- Cylinder, jaw guide and mounting of a two-jaw pneumatic gripper; 800 a year, 8 bar, dusty shop.
- Heights from the robot plate's face; X (jaw travel) and Y from the piston axis.
- Plate: M6 on 66 x 38, 5 mm dowels 66 apart, window 56.
- Bracket on -Y: M6 66 apart and 5 mm dowels 50 apart at height 25; M5 air 48 apart at 14. G1/8 hoses on +Y.
- Jaws: foot 25.6 x 8.92, sole at 35.04, stem 15.92; foot in to X 5.4 closed, 10.4 open, corners R9.8; 1,400 N upward each.
- Wedge: rod 13.95; head 36.4 x 14.4, underside falling from 44 to 32; ribs 5.94 thick, 27 over ends, 1,800 N sideways.
- Piston: bore 41, upper stop at 27, stroke 12.
- Spring housing: 53.8 wide, joint at 6.4; M4 on 32 x 42; 3 mm dowels X ±23.5, Y 11; air X ±23, Y -14.
- M8 switches: X ±45, faces at 34.5.
- Cover: 39 x 34, underside 52.6, M3 on 28 x 23.
- Thickness: at most 55.

Pressure, sliding jaws and three mountings meet in this piece, so I mill it from 7075-T6 bar in four set-ups and hard anodise it. At 800 a year a casting die would not pay, and the bore and slots would need cutting anyway.

- It is 50 thick, which leaves 4.5 mm beside the bore: 0.8 x 20.5 / 4.5 = 3.6 MPa at 8 bar.
- The guide runs out into wings 100 long, so an open jaw still has about 35 mm of foot under the lips. The wings also seat the switches, outside the 80 mm block.
- The foot's slot comes from each end and stops 3 mm from the middle, with R10 corners. Those corners leave metal for the flanks of the 6 mm cross slot that guides the wedge's ribs.
- One drilling per air line runs from the back port to the front port, 1.4 mm from the bore.
- The M6 cores are 5.1, so M5 screws also pass from the jaw side. Their 9 mm counterbores leave only 1.5 mm beside the foot's slot.

The part in FreeCAD (millimetres):

```python
"""Body."""

import FreeCAD as App
import Part
from FreeCAD import Vector
from math import cos, radians, sin, tan

M3, M4, M5, M6 = (3, 0.5, 2.5), (4, 0.7, 3.3), (5, 0.8, 4.2), (6, 1, 5)
G18 = (9.728, 0.907, 8.8)
M6_CLEAR = 6.6
DRILL_POINT = 140
FLAT = 180
EDGE = 0.3  # edge break, and lead-in of holes
THICK, BLOCK_L, WING_L = 50, 80, 100
WING_Z, WING_BEVEL = 28, 30
WING_END = THICK - (WING_L - BLOCK_L) * tan(radians(WING_BEVEL))
BODY_H, ROOF = 54, 9  # the top face, and the 45 degree chamfers that rise to it
LEDGE_W, LEDGE_Z = 1, 30
RECESS_W, RECESS_Z = 54, 6.4
LABEL_L = 44
LABEL_W = 12
LABEL_Z = 37.5
LABEL_SINK = 0.6
MOUNT_X, MOUNT_Y = 66, 38
MOUNT_THREAD, MOUNT_CORE = 12, 5.1  # the core lets an M5 screw pass
TOP_BORE_D, TOP_BORE_Z = 9, 19  # counterbores for ISO 4762 M5 from the jaw side
SIDE_Z, SIDE_DOWEL_X = 25, 50
SIDE_BORE_D, SIDE_BORE_DEPTH = 11, 13  # counterbores for ISO 4762 M6 in the back face
DOWEL_D, DOWEL_DRILL = 5, 4.8
DOWEL_DEPTH, SIDE_DOWEL_DEPTH = 10, 6
FLOOR_Z, FOOT_W, STEM_W = 35, 26, 16
FOOT_H = 9
FOOT_END, FOOT_R = 3, 10  # the foot's slot comes from each end, and stops short of the wedge's guide
ROOT_R = 0.8  # at the root of the jaw's stem; the slot's lips are chamfered by as much
LIP_RUNOUT = 0.2  # that chamfer runs through, and so far down the walls between the two slots
WELL_L, WELL_R, WELL_Z = 42, 6, 31.5  # the wedge sinks into this well as the jaws close
RIB_W = 6
RIB_L = 27
BORE = 41
ROD_BORE = 14.2
BORE_TOP = 27
SEAL_LEAD = 0.8  # depth of the bore's 30 degree lead-in
ROD_GROOVE_D = 16.9
ROD_GROOVE_W = 2.2
ROD_GROOVE_Z = (BORE_TOP + WELL_Z) / 2
PORT_X, PORT_Z = 48, 14
AIR_D = M5[2]
PLUG_THREAD = 6.6
RISER_D, RISER_X, RISER_Y = 3, 46, -14  # where the lines cross the housing's joint
MAIN_THREAD, MAIN_DRILL = 8, 10  # G1/8 main ports in the back face
CRESCENT_D = 20
CLOSE_CRESCENT_H, CRESCENT_SLANT = 1, 40  # stays above the piston's seal, and clear of the housing screw's hole
CLOSE_CRESCENT = ((RISER_X - CRESCENT_D * cos(radians(CRESCENT_SLANT))) / 2, RISER_Y + CRESCENT_D / 2 * sin(radians(CRESCENT_SLANT)))
SENSOR_X, SENSOR_D, SENSOR_RECESS = 45, 8.1, 9
STOP_D, STOP_Z = 7, 34.5  # a lip stops the switch by its rim, 0.8 under the cam's flag
CLAMP_Z = 32
CLAMP_BORE_D = 4
CLAMP_BORE_Y = 14
SCREW_X, SCREW_Y = 32, 42
SCREW_THREAD = 18
SCREW_DRILL = 20
PIN_X, PIN_Y = 47, 11  # two ISO 2338 dowels, off centre, let the housing on one way round only
PIN_HOLE_D, PIN_HOLE_DEPTH = 3.1, 3.5  # in the body
PLATE_L = 39
PLATE_W = 34
PLATE_T = 2
PLATE_Z = 52.6
PLATE_GAP = 0.4
PLATE_SCREW_X = 28
PLATE_SCREW_Y = 23
PLATE_THREAD, PLATE_DRILL = 5, 6.5
FRONT = App.Placement(Vector(0, -THICK / 2, 0), App.Rotation(Vector(1, 0, 0), 90))
BACK = App.Placement(Vector(0, THICK / 2, 0), App.Rotation(Vector(1, 0, 0), -90))


def underside(z):
    """A face that looks down at height z; its y runs against the gripper's."""
    return App.Placement(Vector(0, 0, z), App.Rotation(Vector(1, 0, 0), 180))


def level(z):
    """A face that looks up at height z."""
    return App.Placement(Vector(0, 0, z), App.Rotation())


def pair(pitch, y=0):
    return [(-pitch / 2, y), (pitch / 2, y)]


def four(pitch_x, pitch_y):
    return pair(pitch_x, -pitch_y / 2) + pair(pitch_x, pitch_y / 2)


def placed(shape, plane, points):
    """Copies of a shape at points of a plane."""
    return [shape.transformed((plane * App.Placement(Vector(x, y, 0), App.Rotation())).toMatrix()) for x, y in points]


def polygon(points):
    return Part.Face(Part.makePolygon(points + points[:1]))


def turned(outline):
    """The solid that an outline of (radius, z) points sweeps around the z axis."""
    return polygon([Vector(r, 0, z) for r, z in outline]).revolve(Vector(0, 0, 0), Vector(0, 0, 1), 360)


def centred_box(length, width, height):
    """A box that stands on z = 0, centred on the z axis."""
    return Part.makeBox(length, width, height, Vector(-length / 2, -width / 2, 0))


def upright(shape):
    return [e for e in shape.Edges if e.BoundBox.ZLength > EDGE]


def rounded_box(length, width, height, radius):
    box = centred_box(length, width, height)
    return box.makeFillet(radius, upright(box))


def slot(length, width, height):
    """A round-ended slot along x; its length runs between the centres of its ends."""
    c, r = length / 2, width / 2
    outline = [
        Part.LineSegment(Vector(-c, -r, 0), Vector(c, -r, 0)),
        Part.Arc(Vector(c, -r, 0), Vector(c + r, 0, 0), Vector(c, r, 0)),
        Part.LineSegment(Vector(c, r, 0), Vector(-c, r, 0)),
        Part.Arc(Vector(-c, r, 0), Vector(-c - r, 0, 0), Vector(-c, -r, 0)),
    ]
    return Part.Face(Part.Wire([c.toShape() for c in outline])).extrude(Vector(0, 0, height))


def stepped_hole(*steps, mouth=EDGE, point=DRILL_POINT):
    """The room of a hole that runs down from z = 0: (diameter, depth) steps, a chamfered mouth and a drill's point."""
    outline, top = [(0, 0)], 0
    if mouth:
        outline.append((steps[0][0] / 2 + mouth, 0))
        top = mouth
    for d, depth in steps:
        outline += [(d / 2, -top), (d / 2, -depth)]
        top = depth
    outline.append((0, -top - steps[-1][0] / 2 * tan(radians(FLAT - point) / 2)))
    return turned(outline)


def tapped_hole(thread, depth, drilled, mouth=EDGE):
    return stepped_hole((thread[0], depth), (thread[2], drilled), mouth=mouth)


def dowel_hole(depth):
    return stepped_hole((DOWEL_D, depth), (DOWEL_DRILL, depth + 1))


block, wing, half = BLOCK_L / 2, WING_L / 2, THICK / 2

# Cylinder block, and the guide with its bevelled wings
body = centred_box(BLOCK_L, THICK, WING_Z)
body = body.makeChamfer(EDGE, upright(body))
side = [(wing, -WING_END / 2), (wing, WING_END / 2), (block, half), (-block, half)]
outline = side + [(-x, -y) for x, y in side]
guide = polygon([Vector(x, y, WING_Z) for x, y in outline]).extrude(Vector(0, 0, BODY_H - WING_Z))
body = body.fuse(guide).removeSplitter()
for y in (-half, half):
    corners = [(y - ROOF, BODY_H), (y, BODY_H - ROOF), (y + ROOF, BODY_H), (y, BODY_H + ROOF)]
    body = body.cut(polygon([Vector(-wing, v, z) for v, z in corners]).extrude(Vector(WING_L, 0, 0)))
body = body.cut(placed(centred_box(2 * LEDGE_W, THICK, LEDGE_Z), level(0), pair(WING_L))).removeSplitter()
lower = []
for e in body.Edges:
    x, z = abs(e.CenterOfMass.x), e.CenterOfMass.z
    if (abs(z - WING_Z) < EDGE and x > block + EDGE) or (abs(z - LEDGE_Z) < EDGE and x > wing - EDGE):
        lower.append(e)
body = body.makeChamfer(EDGE, lower)

# Recess for the spring housing, between the mounting shoulders
body = body.cut(centred_box(RECESS_W, THICK, RECESS_Z))
body = body.makeChamfer(EDGE, [e for e in body.Edges if e.CenterOfMass.z < EDGE / 2])

# T-slot: the stem's slot runs through, the foot's comes from each end
stem, lip = STEM_W / 2, FLOOR_Z + FOOT_H
side = [(stem, FLOOR_Z), (stem, lip - LIP_RUNOUT), (stem + ROOT_R + LIP_RUNOUT, lip - LIP_RUNOUT), (stem, lip + ROOT_R), (stem, BODY_H)]
outline = side + [(-y, z) for y, z in reversed(side)]
body = body.cut(polygon([Vector(-wing, y, z) for y, z in outline]).extrude(Vector(WING_L, 0, 0)))
foot = rounded_box(WING_L - 2 * FOOT_END, FOOT_W, FOOT_H, FOOT_R)
body = body.cut(placed(foot, level(FLOOR_Z), pair(WING_L))).removeSplitter()

# The wedge's well, the cross slot that guides its ribs, and the seat of the cover plate
well = rounded_box(WELL_L, STEM_W, BODY_H - WELL_Z, WELL_R)
ribs = slot(RIB_L, RIB_W, BODY_H - WELL_Z).rotated(Vector(0, 0, 0), Vector(0, 0, 1), 90)
well = well.fuse(ribs).removeSplitter()
body = body.cut(well.translated(Vector(0, 0, WELL_Z)))
body = body.cut(centred_box(PLATE_L + 2 * PLATE_GAP, THICK, PLATE_T).translated(Vector(0, 0, PLATE_Z)))
body = body.cut(placed(tapped_hole(M3, PLATE_THREAD, PLATE_DRILL, mouth=0), level(PLATE_Z), four(PLATE_SCREW_X, PLATE_SCREW_Y)))
body = body.removeSplitter()
mouth = [e for e in body.Edges if abs(e.CenterOfMass.z - PLATE_Z) < EDGE
         and abs(e.CenterOfMass.x) < RIB_W and abs(e.CenterOfMass.y) < PLATE_W / 2]
body = body.makeChamfer(EDGE, mouth)

# Cylinder bore, rod bore and the groove of the rod seal
low, high = ROD_GROOVE_Z - ROD_GROOVE_W / 2, ROD_GROOVE_Z + ROD_GROOVE_W / 2
body = body.cut(turned([
    (0, RECESS_Z), (BORE / 2 + SEAL_LEAD * tan(radians(30)), RECESS_Z), (BORE / 2, RECESS_Z + SEAL_LEAD),
    (BORE / 2, BORE_TOP), (ROD_BORE / 2, BORE_TOP), (ROD_BORE / 2, low), (ROD_GROOVE_D / 2, low), (ROD_GROOVE_D / 2, high),
    (ROD_BORE / 2, high), (ROD_BORE / 2, WELL_Z - EDGE), (ROD_BORE / 2 + EDGE, WELL_Z), (0, WELL_Z)]))
body = body.cut(placed(tapped_hole(M4, SCREW_THREAD, SCREW_DRILL), underside(RECESS_Z), four(SCREW_X, SCREW_Y)))
body = body.cut(placed(stepped_hole((PIN_HOLE_D, PIN_HOLE_DEPTH)), underside(RECESS_Z), pair(PIN_X, -PIN_Y)))

# Mounting through the shoulders
mount = stepped_hole((M6[0], MOUNT_THREAD), (MOUNT_CORE, TOP_BORE_Z + 1))
body = body.cut(placed(mount, underside(0), four(MOUNT_X, MOUNT_Y)))
body = body.cut(placed(dowel_hole(DOWEL_DEPTH), underside(0), pair(MOUNT_X)))
body = body.cut(placed(Part.makeCylinder(TOP_BORE_D / 2, BODY_H), level(TOP_BORE_Z), four(MOUNT_X, MOUNT_Y)))

# Label face: side mounting, M5 ports for hoseless feed, label recess
body = body.cut(placed(stepped_hole((M6_CLEAR, THICK)), FRONT, pair(MOUNT_X, SIDE_Z)))
body = body.cut(placed(dowel_hole(SIDE_DOWEL_DEPTH), FRONT, pair(SIDE_DOWEL_X, SIDE_Z)))
body = body.cut(placed(tapped_hole(M5, PLUG_THREAD, THICK), FRONT, pair(PORT_X, PORT_Z)))
body = body.cut(placed(slot(LABEL_L - LABEL_W, LABEL_W, -LABEL_SINK), FRONT, [(0, LABEL_Z)]))
label = [e for e in body.Edges if abs(e.CenterOfMass.y + half) < EDGE / 2
         and abs(e.CenterOfMass.x) < LABEL_L / 2 and abs(e.CenterOfMass.z - LABEL_Z) < LABEL_W / 2 + EDGE]
body = body.makeChamfer(EDGE, label)

# Back face: counterbores, main ports, and the threads of the sensor clamps
body = body.cut(placed(stepped_hole((SIDE_BORE_D, SIDE_BORE_DEPTH), point=FLAT), BACK, pair(MOUNT_X, -SIDE_Z)))
body = body.cut(placed(tapped_hole(G18, MAIN_THREAD, MAIN_DRILL), BACK, pair(PORT_X, -PORT_Z)))
clamp = stepped_hole((CLAMP_BORE_D, half - CLAMP_BORE_Y), (M3[0], half), mouth=0, point=FLAT)
body = body.cut(placed(clamp, BACK, pair(2 * SENSOR_X, -CLAMP_Z)))

# Air risers: the opening one joins its port to the housing, the closing one runs on to the top of the bore
for x, top in ((-RISER_X / 2, PORT_Z + AIR_D / 2), (RISER_X / 2, BORE_TOP)):
    body = body.cut(placed(stepped_hole((RISER_D, top - RECESS_Z), mouth=0), underside(RECESS_Z), [(x, -RISER_Y)]))
body = body.cut(Part.makeCylinder(CRESCENT_D / 2, CLOSE_CRESCENT_H, Vector(*CLOSE_CRESCENT, BORE_TOP - CLOSE_CRESCENT_H)))

# Sensor seats, each with its stop lip
seat = slot(WING_L - 2 * SENSOR_X, SENSOR_RECESS, LEDGE_Z - WING_Z)
body = body.cut(placed(seat, level(WING_Z), pair(WING_L)))
sensor = stepped_hole((SENSOR_D, STOP_Z - LEDGE_Z), (STOP_D, FLOOR_Z - LEDGE_Z))
body = body.cut(placed(sensor, underside(LEDGE_Z), pair(2 * SENSOR_X)))

result = body.removeSplitter()
Part.show(result)
```
